We need the toothed wheel that drives a crawler's steel chain. The chain has a pitch of 135 mm and bushings of 34.94 mm, and wraps half round the wheel on a pitch circle of about 458 mm. Its links' inner faces stand 27 mm either side of the track's middle.

The wheel sits on a gearbox hub: a spigot of 265 mm, and twelve M16 threads, 24 deep, on a 305 mm circle. The hub's face is 16 mm inward of the track's middle. A drum of 250 mm stands out in front, and the wheel must come off over it with the gearbox in place.

Peak torque is 11,700 N m, a chain pull of 51 kN that one tooth may have to take alone. It runs in mud and grit, so wear decides its life. 240 a year.

Wear comes first. On this pitch circle I cut 21 teeth, twice as close as the bushings, so that a bushing drops into every second gap. The number is odd, so the next turn uses the other gaps and each tooth works half the time.

The seats have a radius of 18 mm for a bushing of 17.5. Where the flanks begin, a tooth is about 37 mm thick. At a width of 32 mm the peak pull shears it at 51,000 / (37 × 32) = 43 MPa. That width also leaves 11 mm to the links on each side and centres the wheel on the track.

C45 plate is cheap and takes induction hardening. The blank is flame-cut with 2 mm to spare, then milled, and its teeth are hardened.

Inside a diameter of 365 mm the plate is thinned to 20 mm for the screws. The 265.3 mm bore centres on the spigot and clears the drum.

The part in build123d (millimetres):

```python
"""Sprocket. z = 0 is the face that lies on the hub, 16 mm inward of the track's middle; z points outward."""

import math
from build123d import *

PITCH = 135
TEETH = 21
PITCH_R = PITCH / 2 / math.sin(2 * math.pi / TEETH)  # every second gap takes a bushing
SPROCKET_PCD = 305
SPROCKET_BOLTS = 12
SPROCKET_T, SPROCKET_WEB, SPROCKET_RIM_D, SPROCKET_BORE, SPROCKET_TIP_R = 32, 20, 365, 265.3, 238
SEAT_R, SEAT_ANGLE, TOOTH_R = 18, 52, 7


def outline(points, plane=Plane.XY):
    """A closed outline. A third number rounds that corner, or chamfers it if it is negative."""
    with BuildSketch(plane) as sketch:
        Polygon(*[p[:2] for p in points], align=None)
        for u, v, size in (p for p in points if len(p) == 3):
            corner = sketch.vertices().sort_by_distance((u, v, 0))[0]
            fillet(corner, size) if size > 0 else chamfer(corner, -size)
    return sketch.sketch


def half_section(points):
    """The outline of a round piece, as radius and height."""
    return outline(points, Plane.XZ)


def polar(radius, degrees):
    return radius * math.cos(math.radians(degrees)), radius * math.sin(math.radians(degrees))


def ring_of(count, pcd, phase=0):
    return [polar(pcd / 2, phase + k * 360 / count) for k in range(count)]


def sprocket_outline():
    step = 360 / TEETH
    seat = Vector(PITCH_R, 0)
    flank = seat + polar(SEAT_R, 180 - SEAT_ANGLE)
    way = Vector(polar(1, 90 - SEAT_ANGLE))
    tip = Vector(polar(SPROCKET_TIP_R, step / 2))
    reach = ((tip - flank).dot(tip) - 2) / way.dot(tip.normalized()) / SPROCKET_TIP_R
    crest = flank + way * (reach - TOOTH_R / 2)
    low = lambda p: Vector(p.X, -p.Y)
    with BuildSketch() as sketch:
        with BuildLine():
            for k in range(TEETH):
                at = lambda p, n=0: p.rotate(Axis.Z, (k + n) * step)
                ThreePointArc(at(low(flank)), at(seat - Vector(SEAT_R, 0)), at(flank))
                Line(at(flank), at(crest))
                TangentArc(at(crest), at(low(crest), 1), tangent=at(way))
                Line(at(low(crest), 1), at(low(flank), 1))
        make_face()
    return sketch.sketch


SPROCKET_HOLES = ring_of(SPROCKET_BOLTS, SPROCKET_PCD)

with BuildPart() as sprocket:
    extrude(sprocket_outline(), SPROCKET_T, dir=(0, 0, 1))
    revolve(half_section([(0, SPROCKET_WEB), (SPROCKET_RIM_D / 2, SPROCKET_WEB, 2), (SPROCKET_RIM_D / 2, SPROCKET_T), (0, SPROCKET_T)]), Axis.Z, mode=Mode.SUBTRACT)
    with Locations((0, 0, SPROCKET_WEB)):
        Hole(SPROCKET_BORE / 2)
        with Locations(*SPROCKET_HOLES):
            Hole(17.5 / 2)

result = sprocket.part
```
